In a toy's gearbox, one gear only carries load while the toy spins on the spot. It stays in mesh with the left wheel gear: 28 teeth, module 0.5, 20° pressure angle, 14.0 mm between centres. When the motor reverses, a 10-tooth gear on a swinging arm drops into it from the side and drives it, at 9.65 mm between centres. That happens with both gears at any angle, and it must not jam.

The gear turns on a fixed 1.5 mm steel pin between two thrust faces 2.8 mm apart. The wheel gear is 2.6 mm wide. With a wheel held fast, the teeth carry 5 N. It runs at up to 440 rpm, greased, in a closed case. 100,000 a year.

A centre distance of 14.0 mm at module 0.5 makes 56 teeth in all, so this gear has 28, like its mate. It is 2.6 mm wide, which leaves 0.2 mm of end play. The 1.6 mm bore runs freely on the pin.

Acetal suits a small moulded gear that slides on steel with little grease. At 5 N the tooth root sees about 5/(2.6 × 0.5 × 0.35) = 11 MPa, well inside what acetal takes.

The sideways entry decides the tooth form. Ordinary teeth have a flat land at the tip, and two lands can meet and hold the gears apart. Here each tip is a small round instead, so a tooth that arrives on another slides off to one side and into the gap. The roots are 0.05 mm deeper to make room for the crown.

The model, in CadQuery:

```python
"""Spin idler gear."""

import math
import cadquery as cq

MODULE, PRESSURE_ANGLE, BACKLASH = 0.5, 20, 0.05
TIP_ROUND = (0.04, 0.05)  # teeth that swing into mesh have no flat land, but a round from under to over the usual tip
SPIN_TEETH = 28
PIN_D = 1.5
LEFT_PLANE = (-5.2, -2.6)
LEAD = 0.2


def polar(reach, degrees):
    return reach * math.cos(math.radians(degrees)), reach * math.sin(math.radians(degrees))


def involute(angle):
    return math.tan(angle) - angle


def teeth(count, z0, z1):
    """Involute spur teeth, the first on +x."""
    under, over = TIP_ROUND
    pitch, alpha = MODULE * count / 2, math.radians(PRESSURE_ANGLE)
    base, root, tip = pitch * math.cos(alpha), pitch - MODULE * 1.25 - over, pitch + MODULE - under
    at_pitch = (MODULE * math.pi / 2 - BACKLASH) / (2 * pitch)
    middle = base + 0.45 * (tip - base)

    def spot(r, hand, k):
        half = math.degrees(at_pitch + involute(alpha) - involute(math.acos(base / max(r, base))))
        return polar(r, 360 * k / count + hand * half)

    outline = cq.Workplane("XY", origin=(0, 0, z0)).moveTo(*spot(root, -1, 0))
    for k in range(count):
        if k:
            outline = outline.lineTo(*spot(root, -1, k))
        outline = (
            outline.lineTo(*spot(base, -1, k))
            .threePointArc(spot(middle, -1, k), spot(tip, -1, k))
            .threePointArc(spot(tip + under + over, 0, k), spot(tip, 1, k))
            .threePointArc(spot(middle, 1, k), spot(base, 1, k))
            .lineTo(*spot(root, 1, k))
        )
    return outline.close().extrude(z1 - z0)


z0, z1 = LEFT_PLANE

# A straight hole from z0 to z1, with a lead-in at z0.
result = (
    teeth(SPIN_TEETH, z0, z1)
    .faces(">Z")
    .workplane(origin=(0, 0, z1))
    .hole(PIN_D + 0.1)
    .faces("<Z")
    .edges(cq.NearestToPointSelector((0, 0, z0)))
    .chamfer(LEAD)
)
```
